- One of two unequal supports that hold eight stick antennas under a satellite's deck. This is the one on the high side.
- Datum: the deck's underside (z = 0, down negative); x = 0 midway between the supports; y from the satellite's centre plane.
- Antennas lie along x at y = 57.5 to 372.5 mm, 45 mm apart. Their backs lie in a plane that passes z = -65 at x = 0 and rises 12.6 degrees toward this support.
- Each is held by one M3 screw from below, 78 mm along that plane and 1.6 mm beyond its centre line in y.
- The deck has five M4 threads at x = -56.5, evenly spaced from y = 57.5 to 372.5.
- Pairs of 2.2 mm coaxial cables cross at z = -20 by the first four antennas, in bushes for 10 mm holes.
- An antenna weighs 0.36 kg. At 35 g all eight make 990 N. Up or down this support takes half, 490 N; along x it takes most, as the other is taller and gives more.
- 600 a year.

The section never changes along the row, so a 6063-T6 extrusion sawn to 360 mm gives the whole form, including the 12.6 degree seat. Milling that slope 600 times a year would cost more than the die.

The section is a Z. Its foot, 5 mm thick, points inward, and its seat points outward, so a driver reaches both rows of screws from below. The seat is 7 mm thick, over two diameters of M3 thread, and is tapped through at eight places.

The web is 3 mm. Sideways it is stiffer than the taller support's, so it is reckoned with the whole load. If 990 N pushes sideways at the antenna screws, 43 mm below the foot, the web bends with 990 × 43 = 43 Nm. Over 360 mm of length that is 79 MPa, under half of the alloy's yield of 170 MPa. Four 10 mm holes for the cable bushes pierce the web, where the bending is less. Five 4.5 mm holes in the foot take the deck's screws. All holes are made in a jig.

The part in OpenSCAD (millimetres):

```openscad
// Short antenna rib.

$fn = 96;

STICKS = 16;
STICK_PITCH = 45;
SEND_GUIDE = [19.05, 9.53];  // WR75 waveguide
RECEIVE_GUIDE = [15.8, 7.9];  // WR62 waveguide
BEAM_STEP = 3.15;
STICK_BOLT_X = 78;
STICK_FROM = 57.5;
STICK_DROP = 65;
RIB_X = 63;
RIB_WEB = 3;
RIB_FOOT = 50;
RIB_FOOT_T = 5;
RIB_SEAT = 83;
RIB_SEAT_T = 7;
RIB_BOLT_X = 56.5;
RIB_BOLTS = 5;
RIB_PORT = 20;
BAYS = 4;
HINGE_BORE = 10;
CLEAR_M4 = 4.5;
eps = 0.01;

hand = -1;

STICK_BOLT = [-hand * STICK_BOLT_X, (SEND_GUIDE[0] - RECEIVE_GUIDE[0]) / 2];
STICK_Y = [for (k = [0 : STICKS / 2 - 1]) STICK_FROM + k * STICK_PITCH];
STICK_LAST = STICK_Y[len(STICK_Y) - 1];
STICK_TILT = STICKS / 4 * BEAM_STEP;  // degrees, toward the middle of the eight antennas' beams

RIB_Y = [STICK_Y[0] - STICK_PITCH / 2, STICK_LAST + STICK_PITCH / 2];
RIB_BOLT_Y = [for (k = [0 : RIB_BOLTS - 1]) STICK_Y[0] + k * (STICK_LAST - STICK_Y[0]) / (RIB_BOLTS - 1)];

function seat(x, up = 0) = [hand * x, up - STICK_DROP - hand * x * tan(STICK_TILT)];

// A hole down from the origin, open at both ends.
module drilled(d, depth) {
    translate([0, 0, -depth - eps])
        cylinder(d = d, h = depth + 2 * eps);
}

// Of an antenna, face down, with its back in the seats' plane, which is low toward +x.
module stick_place(y) {
    translate([0, y, -STICK_DROP])
        rotate([0, 180 + STICK_TILT, 0])
            children();
}

// A Z: foot on the deck, web, and a seat at the antennas' tilt.
module rib_section() {
    back = RIB_X + RIB_WEB;
    polygon([
        [hand * RIB_FOOT, 0],
        [hand * back, 0],
        seat(back, RIB_SEAT_T),
        seat(RIB_SEAT, RIB_SEAT_T),
        seat(RIB_SEAT),
        seat(RIB_X),
        [hand * RIB_X, -RIB_FOOT_T],
        [hand * RIB_FOOT, -RIB_FOOT_T]
    ]);
}

difference() {
    translate([0, RIB_Y[1], 0])
        rotate([90, 0, 0])
            linear_extrude(height = RIB_Y[1] - RIB_Y[0])
                rib_section();

    for (y = RIB_BOLT_Y)
        translate([hand * RIB_BOLT_X, y, 0])
            drilled(CLEAR_M4, RIB_FOOT_T);

    // The inner four antennas are fed through the short rib.
    for (k = [0 : BAYS - 1])
        translate([hand * (RIB_X + RIB_WEB), STICK_Y[k], -RIB_PORT])
            rotate([0, hand * 90, 0])
                drilled(HINGE_BORE, RIB_WEB);

    for (y = STICK_Y)
        stick_place(y)
            translate(STICK_BOLT)
                drilled(3, RIB_SEAT_T + 1);
}
```
